The electrician who wires a breaker needs its connection diagram on the front cover, with 47 numbered ways readable in one row. The cover is smooth PC-ABS and grows warm in service. Its flat band is 38 mm high; measured from the cover's middle, another label ends at −70 mm and a screw recess begins at 137 mm. The diagram must stay legible when wiped, and must not lift at its corners. One goes on each breaker, 2000 a year.

Printed polyester film with its own adhesive stands warmth and wiping, and needs no holes or frame in the cover. It is cut on a steel-rule die, a cheap tool that suits 2000 a year.

Forty-seven numbers at 2.2 mm pitch take 103 mm, so the label is 107 mm long. Its height of 24 mm leaves 14 mm of the band free, so it can be placed by hand without touching an edge. It also fits between the neighbouring label and the screw recess with room at both ends.

The film is 0.2 mm thick. The corners are rounded to 1 mm, because a sharp corner is the first to lift.

CAD program (FreeCAD, mm):

```python
"""Diagram label, drawn about its own middle, which lies 63.5 mm right of the cover's middle."""

import FreeCAD as App
import Part
from FreeCAD import Vector

LABEL = 0.2


def plate(wide, high, thick, radius):
    """A flat piece on z = 0."""
    piece = Part.makeBox(wide, high, thick, Vector(-wide / 2, -high / 2, 0))
    corners = [e for e in piece.Edges if abs(e.BoundBox.ZLength - thick) < 1e-3 and e.BoundBox.XLength < 1e-3 and e.BoundBox.YLength < 1e-3]
    return piece.makeFillet(radius, corners)


result = plate(107, 24, LABEL, radius=1)
Part.show(result)
```
